The latch arm of a quarter-turn door lock: it swings behind the cabinet's frame and holds the door shut. Use the turning axis and the plug's seat plane as datum.

The plug offers a seat 13.3 mm in diameter and a 7.85 mm square spigot, 3.5 mm long. An M6 x 8 screw with a 14.2 mm flange clamps the arm from behind. The housing's rear rim, 8.1 to 9.4 mm in radius, is 0.3 mm in front of the plane. A channel in it, 4.2 mm wide on a 9 mm radius and with its floor 2.6 mm in front of the plane, has closed ends that should stop the arm after 90 degrees.

The frame's edge is 40 mm from the axis, its catching face about level with the plane. The arm may arrive from either side and must gather a door standing 1 mm proud. It then holds 150 N, pushing it away from the door. The key can drive it onto its stops with 2 Nm. 200,000 a year, in sometimes damp rooms.

Bending decides the thickness. Beside the square hole, 150 N gives about 5,500 Nmm on 8.2 mm of solid width. Ignoring the clamp's help, 4 mm S355 sees 250 MPa, under its yield of 355; 3 mm would see 450. A progressive die makes the arm, which is then zinc plated.

It reaches 45 mm, 5 mm past the frame's edge. Both tip corners curve back on a 17 mm inner radius, so either side can lead. Where a corner first meets the edge it stands about 1.2 mm back, against the 1 mm asked.

The stop is a 4 mm lug half-sheared out of the plate, so no extra piece is needed. It is 1.8 mm high, under half the thickness, and keeps 1.5 mm in the channel. 

The 8 mm square hole fits the spigot with 0.15 mm of play. The plate is thicker than the spigot is long, so the screw clamps it on the seat.

The part in FreeCAD (millimetres):

```python
"""Cam. The face toward the door is z = 0; the two ramps curve back from it."""

import FreeCAD as App
import Part
from FreeCAD import Vector
from math import acos, atan2, cos, hypot, sin

SQUARE = 8
SQUARE_R = 0.8
CAM_T, CAM_W, CAM_REACH, CAM_CORNER = 4, 18.5, 45, 3
HUB_R, WAIST_W, WAIST_Y, BLADE_Y = 8.5, 14, 10, 23
RAMP_R, RAMP_ANGLE = 17, 20.5  # each tip corner curves back right out to its edge, which leans with it
RAMP_Y, RAMP_TIP_X = 23.5, 1  # where each ramp starts, on the side and on the tip
LUG_D, LUG_H, LUG_Y = 4, 1.8, 9  # half-sheared


def upright_edges(shape):
    return [e for e in shape.Edges if e.BoundBox.ZLength > CAM_T / 2]


def cam_flat():
    heel = atan2(WAIST_Y, WAIST_W / 2) - acos(HUB_R / hypot(WAIST_W / 2, WAIST_Y))
    side = [(HUB_R * cos(heel), HUB_R * sin(heel)), (WAIST_W / 2, WAIST_Y), (CAM_W / 2, BLADE_Y), (CAM_W / 2, CAM_REACH)]
    points = [Vector(x, y, 0) for x, y in side + [(-x, y) for x, y in side[::-1]]]
    hub = Part.Arc(points[-1], Vector(0, -HUB_R, 0), points[0]).toShape()
    outline = Part.Wire(Part.makePolygon(points).Edges + [hub])
    flat = Part.Face(outline).extrude(Vector(0, 0, -CAM_T))
    corners = [e for e in upright_edges(flat) if e.CenterOfMass.y > WAIST_Y - 1]
    return flat.makeFillet(CAM_CORNER, corners)


def cam_crease():
    """Where the right ramp starts, in the middle of the sheet: x along that line, z across it toward the corner."""
    along = Vector(RAMP_TIP_X - CAM_W / 2, CAM_REACH - RAMP_Y, 0).normalize()
    across = Vector(along.y, -along.x, 0)
    return App.Placement(
        Vector(CAM_W / 2, RAMP_Y, -CAM_T / 2),
        App.Rotation(along, Vector(0, 0, 1), across, "XYZ"),
    )


crease, flat = cam_crease(), cam_flat()
along = crease.Rotation.multVec(Vector(1, 0, 0))
across = crease.Rotation.multVec(Vector(0, 0, 1))

# the middle surface of the right ramp, trimmed to the leaning outline
axis_y = -(RAMP_R + CAM_T / 2)
line = Part.makeLine(crease.multVec(Vector(-CAM_T, 0, 0)), crease.multVec(Vector(CAM_REACH, 0, 0)))
curve = line.revolve(crease.multVec(Vector(0, axis_y, 0)), along, 45)
leaning = flat.rotated(crease.Base, along, RAMP_ANGLE / 2)
middle = curve.common(leaning).Faces[0]

# both corners of the flat sheet give way to ramps
half = 2 * CAM_REACH
square = [(-half, -half), (half, -half), (half, half), (-half, half), (-half, -half)]
corner = Part.Face(Part.makePolygon([crease.multVec(Vector(x, y, 0)) for x, y in square])).extrude(across * CAM_REACH)
cam = flat.cut(corner).cut(corner.mirror(Vector(0, 0, 0), Vector(1, 0, 0)))
for thickness in (CAM_T / 2, -CAM_T / 2):
    ramp = middle.makeOffsetShape(thickness, 1e-5, fill=True)
    cam = cam.fuse(ramp).fuse(ramp.mirror(Vector(0, 0, 0), Vector(1, 0, 0)))

square = Part.makeBox(SQUARE, SQUARE, CAM_T, Vector(-SQUARE / 2, -SQUARE / 2, -CAM_T))
cam = cam.cut(square.makeFillet(SQUARE_R, upright_edges(square)))

# stop lug
cam = cam.fuse(Part.makeCylinder(LUG_D / 2, LUG_H, Vector(0, LUG_Y, 0)))

# the pit that its metal comes from
cam = cam.cut(Part.makeCylinder(LUG_D / 2, LUG_H, Vector(0, LUG_Y, -CAM_T)))

result = cam
Part.show(result)
```
